A toy dinosaur blows cold water mist from its throat. A piezo disc in a silicone grommet makes the mist; this part closes the disc's seat and leads the mist forward to the mouth.

Distances run forward from the seat's floor.
- Seat: ABS, bore 19.6 mm at the floor and 19.7 mm at the rim, rim 22.4 mm outside. The rim lies at 4.1 mm and bears a ridge 0.4 mm high, up to 4.5 mm, for an ultrasonic weld to melt.
- Grommet: 19.6 mm across with an 11 mm opening. It is 4.0 mm thick when free and must be held at 3.5 mm to seal.
- Disc: the mist comes from the middle of a 7.6 mm opening in it, on the seat's axis.
- Throat liner: a 1.2 mm PVC sheet with a 9.1 mm hole. Its front face lies at 15.1 mm and needs a stop behind it.
- The joint to the seat is never opened, and stays wet in use.
- 60,000 a year.

The part has to squeeze, seal and guide, all about one axis, so it is a turned shape: a flange with a tube. I mould it in ABS because the seat is ABS and the two can be welded ultrasonically, which gives a permanent joint without glue near the disc.

The flange is 1.3 mm thick and 22.4 mm across, and lies on the seat's rim. Behind it a step 1 mm long enters the 19.6 mm bore. The step centres the part. As the ridge melts, the part sinks by up to 0.4 mm: with the rim at 4.1 mm, the step would then end as low as 3.1 mm and squeeze the grommet by up to 0.9 mm, not the 0.5 mm asked for, and the liner's front face would fall back to as little as 14.7 mm. So I ask the seat's designer to raise the rim by 0.4 mm, to 4.5 mm, with its ridge up to 4.9 mm; that must be done before the parts are made. Welded down to that rim, this part holds the grommet at 3.5 mm and the liner's face at 15.1 mm. Setting this part's flange 0.4 mm further back would spare the seat that change, but only 0.2 mm of the step would be in the bore when the weld begins, too little to centre the part; with the higher rim it is 0.6 mm.

The bore narrows from 6.8 mm at the disc to 6.4 mm at the mouth, so its core draws out backward. Outside, the tube drops to 9 mm over the last 1.2 mm. That shoulder stops the liner, whose front face then lies flush with the tube's end.

CAD program (FreeCAD, mm):

```python
"""Nozzle. Welded on the disc's seat, it squeezes the disc's grommet and leads the mist to the mouth.

Z runs forward, and the seat's floor lies at Z = 1.9.
"""

import FreeCAD as App
import Part
from FreeCAD import Vector

RIB = 1.5
TANK_Y = -24
TANK_R = 11.3
GROMMET_D = 19.6
GROMMET_THICK = 3.5
TANK_WALL = 1.3
NOZZLE_D = 9
WELD_STEP, WELD_RIDGE = 1, 0.4  # length of the step that centres the part; height of the weld's ridge, which is on the seat, before it melts
LINER_Y = -41
LINER_WALL = 1.2
LID_FACE = WELD_RIDGE + RIB
SEAT_END = LID_FACE + GROMMET_THICK
NOZZLE_BACK = SEAT_END + WELD_STEP  # its flange, which lies on the seat's rim once that is raised to 4.5 mm and the ridge has melted
NOZZLE_END = TANK_Y - LINER_Y

r, top = NOZZLE_D / 2, NOZZLE_BACK + TANK_WALL
points = [(r - 1.1, SEAT_END), (GROMMET_D / 2 - 0.05, SEAT_END), (GROMMET_D / 2, NOZZLE_BACK), (TANK_R - 0.1, NOZZLE_BACK), (TANK_R - 0.1, top), (r + 0.6, top),
          (r + 0.4, NOZZLE_END - LINER_WALL), (r, NOZZLE_END - LINER_WALL), (r, NOZZLE_END), (r - 1.3, NOZZLE_END)]
profile = Part.Face(Part.makePolygon([Vector(x, 0, z) for x, z in points + points[:1]]))
nozzle = profile.revolve(Vector(0, 0, 0), Vector(0, 0, 1), 360)

result = nozzle
Part.show(result)
```
